- Seals a plastic cap to a cast drive housing on a robot arm, against dust and splashing water (IP54).
- The joint is a flat, slanted cut through a barrel: an oval of about 165 × 149 mm outside.
- Housing rim: 5 mm wide. Cap edge: 2.5 mm wide, flush with the rim's outside.
- Cap and rim stand 2 mm apart all round; the cap rests on its own posts, not on the seal.
- Locating tongues on the cap dip inside the rim, from 5.4 mm in from the outer edge.
- Three M3 screws hold the cap, so the seal may push back only lightly.
- The cap comes off for service, and the seal should then stay on the housing. 1,600 a year.

Three small screws and a light plastic cap call for a soft seal. Closed-cell foam, 3 mm thick, is squeezed by a third in the 2 mm gap; it keeps water out at little force and takes up the unevenness of a casting and a moulding.

The ring is flat, so a steel-rule die cuts it from sheet in one stroke, a tool that suits 1,600 a year.

The outline is an oval of four arcs that follows the slanted edge, set 0.6 mm in so that the foam doesn't bulge into view. The ring is 3.2 mm wide. It therefore ends 3.8 mm from the edge: wholly on the 5 mm rim, to which its adhesive side sticks, and 1.6 mm clear of the cap's tongues. The cap's edge bears on the outer 1.9 mm of it, so a small sideways error still leaves the joint closed.

The model, in CadQuery:

```python
"""Large gasket."""

import cadquery as cq
from math import cos, hypot, radians, sin

# A barrel along z, with its mouth at -z and a side port toward +x; the origin lies on the port's axis.
mouth, mouth_r = 78.5, 74
belly_r = 76
rim, rim_r = 106, 70.5  # where the barrel ends in the crown
cut, slant = 52, 26.5  # height of the cap's slanted edge on the axis

GASKET, GASKET_GAP, GASKET_WIDTH, GASKET_INSET = 3, 2, 3.2, 0.6  # closed-cell foam, squeezed by a third


def radius(z):
    low, high = (mouth_r - belly_r) / mouth, (rim_r - belly_r) / rim
    bow = (low + high) / (mouth + rim)
    return belly_r + (high - bow * rim) * z + bow * z * z


def polar(r, angle):
    return r * cos(radians(angle)), r * sin(radians(angle))


def oval(inset):
    """Four arcs that follow the slanted edge of a shell."""
    c, s = polar(1, slant)
    high = radius(cut + radius(cut) * s / c) / c
    low = radius(cut - belly_r * s / c) / c
    a, b, middle = (high + low) / 2 - inset, radius(cut) - inset, (high - low) / 2 + GASKET_GAP / 2 * s / c
    lead = (hypot(a, b) + a + b) * (a - b) / 2
    x, y = b / hypot(a, b), a / hypot(a, b)
    x, y = lead / a + (a - lead / a) * x, (a - lead / a) * y
    return (
        cq.Workplane("XY")
        .moveTo(middle + x, -y)
        .threePointArc((middle + a, 0), (middle + x, y))
        .threePointArc((middle, b), (middle - x, y))
        .threePointArc((middle - a, 0), (middle - x, -y))
        .threePointArc((middle, -b), (middle + x, -y))
        .close()
    )


result = oval(GASKET_INSET).extrude(GASKET).cut(oval(GASKET_INSET + GASKET_WIDTH).extrude(GASKET))
```
